This part carries a lift motor on a drone's boom and closes the gap in the boom's shell round it. Take the motor's station on the boom tube's axis as datum. The tube, 22 mm across, runs straight through; a 2 mm cross pin passes it level, 28 mm aft. The motor comes on an aluminium plate 64 × 32 × 2 mm with M3 holes on 56 × 24 mm. The plate's top is 16 mm above the axis and leans 5.7° outward from the shell, which itself leans 0.7° inward with the wing, so 5° from level; screw heads stand 1.7 mm out below it, and three plugged leads leave forward. The shell is 54 mm wide and 0.75 mm thick, with its top 18 mm above the axis, and is cut away for 34 mm fore and aft, down to 9 mm above it. Thrust reaches 59 N upward and torque 1.45 N m. The motor must come off from above. Make 200 a year.

The part joins a round tube, a tilted plate and a curved shell. Sintered PA12 makes all three in one piece.

Two hoops, 10 mm wide, stand under the plate's screws at 28 mm fore and aft, so thrust goes straight into the tube. Their bore is 22.2 mm for a 0.1 mm glue line, with 1.3 mm of wall. The cross pin passes the aft hoop and fixes both place and angle.

The plate lies on four brass inserts, 4 mm across, in the hoops. At 24 mm apart they stand over the tube's sides, where the hoops are deep enough for them, and each takes about 15 N of thrust. The screws clamp metal on metal, and the motor lifts off without opening the boom. Shelves 1.2 mm thick support the plate's sides between the hoops.

A well 5 mm deep clears the motor's screw heads, and a 13 mm wide way lets the plugged leads through. It cuts the forward hoop open over the tube; thrust pulls the hoops up against the tube's underside, where both are whole. Round the opening, but for this way, a thin land, 1.1 mm thick, reaches under the shell for bonding.

CAD program (CadQuery, mm):

```python
"""Right rear seat. x runs aft along the boom tube's axis, y outward and z up, square to the wing; the motor's station is at x = 900."""

import math
import cadquery as cq

HULL_SKIN = 0.75
BOND = 0.19  # glue line on the free side of a formed skin
GLUE = 0.1  # glue line between other pieces
LEAD_IN = 0.6  # at the mouth of a seat
HULL_LINED = HULL_SKIN + BOND
DRAFT = 2  # degrees, at the seam of pod and booms
PLATE = 2
DIHEDRAL = 0.7
BOOM = (
    (65, 3.5, -2, 5, 1.5, 2.0, 2.0, 0),
    (78, 12, -8, 10, 1, 2.0, 2.0, 0),
    (100, 21, -14, 15, 1, 2.2, 2.1, 0),
    (134, 27, -18, 18, 1, 2.6, 2.2, 0),
    (175, 22, -18, 18, 0, 2.7, 2.5, 0),
    (225, 19, -18, 18, 0, 2.8, 2.7, 0),
    (325, 19, -18, 18, 0, 2.8, 2.7, 0),
    (355, 19, -18, 23, 0, 2.8, 2.7, 0),
    (385, 20, -18, 36, 0, 3.0, 2.8, 0),
    (420, 20, -18, 44, 0, 3.4, 3.0, 0),
    (570, 20, -18, 44, 0, 3.4, 3.0, 0),
    (610, 19, -18, 30, 0, 3.0, 2.8, 0),
    (660, 19, -18, 18, 0, 2.8, 2.7, 0),
    (820, 19, -18, 18, 0, 2.8, 2.7, 0),
    (860, 22, -18, 18, 0, 2.7, 2.5, 0),
    (900, 27, -18, 18, 0, 2.6, 2.2, 0),
    (950, 20, -17, 17, 0, 2.4, 2.2, 0),
    (1036, 13, -13, 13, 0, 2.0, 2.0, 0),
)
ROTOR_X, ROTOR_LEAN, MOTOR_Z = 900, 5, 16
SEAT_HALF, SEAT_Z, HOOP, SEAT_SHELF = 34, 9, 10, 1.2  # a shelf so thick runs under each side of the motor's plate
SEAT_TOP = 24
MOTOR_PLATE, PLATE_SCREWS, LEAD_WAY = (64, 32), (56, 24), 13
TUBE_D = 22
DOWEL_HOLE = 2.05
BOOM_CORNER = 3.5
LOW = (True, True, False)


def flip(v):
    return cq.Vector(v.x, -v.y, v.z)


def round_bar(a, b, d):
    """A cylinder from point a to point b."""
    a, b = cq.Vector(a), cq.Vector(b)
    return cq.Solid.makeCylinder(d / 2, (b - a).Length, a, b - a)


def seat_bore(body, mouth, end, d):
    """Cuts a bore with a lead-in at its mouth."""
    mouth, end = cq.Vector(mouth), cq.Vector(end)
    way = (end - mouth).normalized()
    lead_in = cq.Solid.makeCone(d / 2 + LEAD_IN + 0.1, d / 2 - 0.1, LEAD_IN + 0.2, mouth - way * 0.1, way)
    return body.cut(round_bar(mouth, end, d)).cut(lead_in)


def fair(rows, x):
    """The row at x, on curves that pass through the given rows and never overshoot them."""
    k = max(i for i in range(len(rows) - 1) if rows[i][0] <= x)
    rate = lambda i, c: (rows[i + 1][c] - rows[i][c]) / (rows[i + 1][0] - rows[i][0])

    def slope(i, c):
        p, q = rate(max(i - 1, 0), c), rate(min(i, len(rows) - 2), c)
        return 2 * p * q / (p + q) if p * q > 0 else 0

    h = rows[k + 1][0] - rows[k][0]
    t = (x - rows[k][0]) / h
    return [(1 + 2 * t) * (1 - t) ** 2 * rows[k][c] + t * (1 - t) ** 2 * h * slope(k, c)
            + t * t * (3 - 2 * t) * rows[k + 1][c] + t * t * (t - 1) * h * slope(k + 1, c) for c in range(1, len(rows[0]))]


def steps(a, b, count):
    return [a + (b - a) * k / count for k in range(count + 1)]


def spaced(points, count):
    """Points at even steps along a fine polyline."""
    run = [0]
    for a, b in zip(points, points[1:]):
        run.append(run[-1] + math.dist(a, b))
    found, i = [], 0
    for s in steps(0, run[-1], count):
        while i < len(run) - 2 and run[i + 1] <= s:
            i += 1
        found.append(tuple(u + (v - u) * (s - run[i]) / (run[i + 1] - run[i]) for u, v in zip(points[i], points[i + 1])))
    return found


HULL_POINTS = 28


def hull_outside(rows, x):
    """(y, z) from crown to belly on the right side of a hull."""
    half, belly, crown, mid, full_up, full_down, lean = fair(rows, x)
    fine = []
    for turn in steps(math.pi / 2, -math.pi / 2, 600):
        high, full = (crown - mid, full_up) if turn > 0 else (belly - mid, full_down)
        rise = abs(math.sin(turn)) ** (2 / full)
        y = half * round(math.cos(turn), 12) ** (2 / full) * (1 - (turn < 0) * lean * rise ** 1.5)
        fine.append((y, mid + rise * (high - math.copysign(y * math.tan(math.radians(DRAFT)), high))))
    return spaced(fine, HULL_POINTS)


def hull(rows, x, inset=0.0):
    """Points from crown to belly at x, inset under the outside."""
    here, ahead, behind = (hull_outside(rows, x + dx) for dx in (0, -1, 1))
    line = [(-here[1][0], here[1][1]), *here, (-here[-2][0], here[-2][1])]
    points = []
    for k, (y, z) in enumerate(here):
        out = cq.Vector(0, line[k][1] - line[k + 2][1], line[k + 2][0] - line[k][0]).normalized()
        taper = (out.y * (behind[k][0] - ahead[k][0]) + out.z * (behind[k][1] - ahead[k][1])) / 2
        points.append(cq.Vector(x, y, z) - out * inset * math.hypot(1, taper))
    return points


def cap_ring(points, count):
    """A section's run from left to right over its crown, closed by a line."""
    half = points[:count + 1]
    run = [flip(p) for p in half[:0:-1]] + half
    return cq.Wire.assembleEdges([
        cq.Edge.makeSpline(run, parameters=list(range(len(run)))),
        cq.Edge.makeLine(run[-1], run[0]),
    ])


def hull_cap(rows, x0, x1, inset=0.0, count=HULL_POINTS // 2, pitch=15):
    """The top of a hull from x0 to x1."""
    stations = steps(x0, x1, max(round((x1 - x0) / pitch), 3))
    return cq.Solid.makeLoft([cap_ring(hull(rows, x, inset), count) for x in stations])


def hull_ring(points):
    return cq.Wire.assembleEdges([cq.Edge.makeSpline(points + [flip(p) for p in points[-2:0:-1]], periodic=True)])


def hull_body(rows, x0, x1, inset=0.0, pitch=12):
    stations = steps(x0, x1, max(round((x1 - x0) / pitch), 3))
    return cq.Solid.makeLoft([hull_ring(hull(rows, x, inset)) for x in stations])


def corners(x0, x1, y0, y1):
    return (x0, y0), (x1, y0), (x1, y1), (x0, y1)


def grid(long, wide, x=0, y=0):
    return corners(x - long / 2, x + long / 2, y - wide / 2, y + wide / 2)


def motor_seat():
    """Two hoops on the carbon tube carry the motor's plate and lean it outward; a land is bonded into the shells."""
    x, reach = ROTOR_X, SEAT_HALF + 4
    hoops = [x + way * PLATE_SCREWS[0] / 2 for way in (1, -1)]

    # the face under the motor's plate; its x points the way of the leads
    lean = math.radians(ROTOR_LEAN + DIHEDRAL)
    up = cq.Vector(0, math.sin(lean), math.cos(lean))
    face = cq.Workplane(cq.Plane(cq.Vector(x, 0, MOTOR_Z) - up * PLATE, (-1, 0, 0), up))

    opening = (
        cq.Workplane("XZ", origin=(x, 150, (SEAT_Z + SEAT_TOP) / 2))
        .placeSketch(
            cq.Sketch()
            .rect(2 * (SEAT_HALF - GLUE), SEAT_TOP - SEAT_Z - 2 * GLUE)
            .vertices()
            .fillet(BOOM_CORNER - GLUE)
        )
        .extrude(300)
    )
    seat = cq.Workplane(obj=hull_cap(BOOM, x - SEAT_HALF - 2, x + SEAT_HALF + 2, pitch=8)).intersect(opening)
    seat = seat.union(cq.Workplane(obj=hull_cap(BOOM, x - reach, x + reach, HULL_LINED, count=13, pitch=8)))

    walls = [cq.Solid.makeBox(HOOP, 80, 60, cq.Vector(at - HOOP / 2, -40, -30)) for at in hoops]
    shelf = face.workplane(offset=-SEAT_SHELF).box(PLATE_SCREWS[0], 80, SEAT_SHELF + 10, centered=LOW).val()
    inside = hull_body(BOOM, x - reach - 1, x + reach + 1, HULL_LINED + 1.1, 8).cut(*walls, shelf)
    seat = seat.cut(cq.Workplane(obj=inside).solids())

    for at in hoops:
        hoop = round_bar((at - HOOP / 2, 0, 0), (at + HOOP / 2, 0, 0), TUBE_D + 2.8)
        seat = seat.union(cq.Workplane(obj=hoop))
    column = cq.Solid.makeCylinder(4, 7, cq.Vector(0, 0, -7))
    seat = seat.union(face.pushPoints(grid(*PLATE_SCREWS)).eachpoint(lambda loc: column.moved(loc), True))

    seat = seat.cut(face.box(MOTOR_PLATE[0] + 0.6, 70, 20, centered=LOW))
    seat = seat.cut(face.box(PLATE_SCREWS[0] - HOOP, 28, 10))
    # the motor's plugs pass here
    seat = seat.cut(face.workplane(offset=-7).center(PLATE_SCREWS[0] / 2, 0).box(30, LEAD_WAY, 20, centered=LOW))

    seat = seat_bore(seat, (x + reach, 0, 0), (x - reach - 1, 0, 0), TUBE_D + 2 * GLUE)
    for dx, dy in grid(*PLATE_SCREWS):
        mouth = face.plane.toWorldCoords((dx, dy, 0))
        seat = seat_bore(seat, mouth, mouth - up * 4, 4)
        seat = seat.cut(round_bar(mouth, mouth - up * 5.5, 3.2))

    # the dowel lies level with the floor
    dowel_x = x + PLATE_SCREWS[0] / 2
    dy, dz = 40 * math.cos(math.radians(DIHEDRAL)), 40 * math.sin(math.radians(DIHEDRAL))
    return seat.cut(round_bar((dowel_x, -dy, dz), (dowel_x, dy, -dz), DOWEL_HOLE))


result = motor_seat()
```
